Fourteen of these discs make the sound of a tambourine, so the year's need is 420,000. Two identical ones hang face to face on a fixed 2.3 mm pin and clash when the hoop is shaken. They must be free to slide, spin and rock.

The pin crosses a slot in the hoop, 12.0 mm wide between its side walls and 50 mm long, with the pin at mid-length. Leave the pair at least 5 mm of free slide, and a few millimetres to each end of the slot. The outer faces of the pair strike the side walls; the inner faces strike each other.

A disc should weigh no more than 6 g, as the player holds them all in one hand. It meets sweat and damp bags, must stay bright without a coat that can wear through, and may take 150 N on its edge in a fall. The price is low.

I use 0.5 mm strip of 430 stainless steel: it needs no plating and costs less than the nickel grades, though salty sweat may stain it. At this volume a die pierces, blanks and forms it, and tumbling polishes it. The blank is cut at its developed size, so the formed edge needs no trim.

The disc is 40 mm across, which leaves 3 to 5 mm to each slot end at mid-width, as some ends lean, and weighs about 5 g. Its 3.5 mm hole gives 1.2 mm of play on the pin.

A low dome stiffens the middle and puts a flat crown round the hole, where the disc meets the slot wall. The pair touches only on a narrow ring at the brim, about 15 mm from the centre. Outside it the rim sweeps up 1.8 mm, so the two edges stand 3.6 mm apart and are free to ring. Each disc is 2.7 mm high, so a pair keeps 6.6 mm of slide. Three small dimples stand round the dome's foot.

The part in CadQuery (millimetres):

```python
"""Jingle. The brim, on which it meets its partner, lies on z = 0."""

import math

import cadquery as cq

JINGLE_D, JINGLE_HOLE_D = 40, 3.5
JINGLE_T = 0.5
CROWN_R, DOME_R, BRIM_R = 6.5, 13, 16.5
DOME_H, DOME_FILLET = 2.2, 8
FLARE_H, FLARE_FILLET = 1.8, 6
DIMPLES, DIMPLE_CIRCLE_R = 3, 14.2
DIMPLE_BALL_R, DIMPLE_H, DIMPLE_FILLET = 2, 0.7, 1.5
JINGLE_H = DOME_H + JINGLE_T


def jingle_form(lift, base=-2):
    """All that lies under the jingle's underside (lift = 0), or under its upper face (lift = its thickness)."""
    flare_run = JINGLE_D / 2 - BRIM_R
    dome_shift = lift * math.tan(math.atan2(DOME_H, DOME_R - CROWN_R) / 2)
    flare_shift = lift * math.tan(math.atan2(FLARE_H, flare_run) / 2)

    crown = (CROWN_R + dome_shift, DOME_H + lift)
    dome = (DOME_R + dome_shift, lift)
    brim = (BRIM_R - flare_shift, lift)
    outer = (brim[0] + 2 * flare_run, brim[1] + 2 * FLARE_H)
    inner = (0, DOME_H + lift)

    profile = cq.Sketch().polygon([inner, crown, dome, brim, outer, (outer[0], base), (0, base), inner])
    for corner, radius in (
        (crown, DOME_FILLET + lift),
        (dome, DOME_FILLET - lift),
        (brim, FLARE_FILLET - lift),
    ):
        profile = profile.vertices(cq.selectors.NearestToPointSelector((*corner, 0))).fillet(radius).reset()

    balls = (
        cq.Workplane("XY", origin=(0, 0, DIMPLE_H - DIMPLE_BALL_R))
        .polarArray(DIMPLE_CIRCLE_R, 0, 360, DIMPLES)
        .sphere(DIMPLE_BALL_R + lift, angle1=0)
    )
    # only the feet of the dimples are rounded, not the balls' seams, which run up to their tops
    foot_top = lift + DIMPLE_H / 2
    return (
        cq.Workplane("XZ")
        .placeSketch(profile)
        .revolve(360, (0, 0, 0), (0, 1, 0))
        .union(balls)
        .faces("%SPHERE")
        .edges()
        .filter(lambda e: max(e.startPoint().z, e.endPoint().z) < foot_top)
        .fillet(DIMPLE_FILLET - lift)
    )


blank = cq.Workplane("XY").circle(JINGLE_D / 2).circle(JINGLE_HOLE_D / 2).extrude(JINGLE_H, both=True)

result = jingle_form(JINGLE_T).cut(jingle_form(0)).intersect(blank)
```
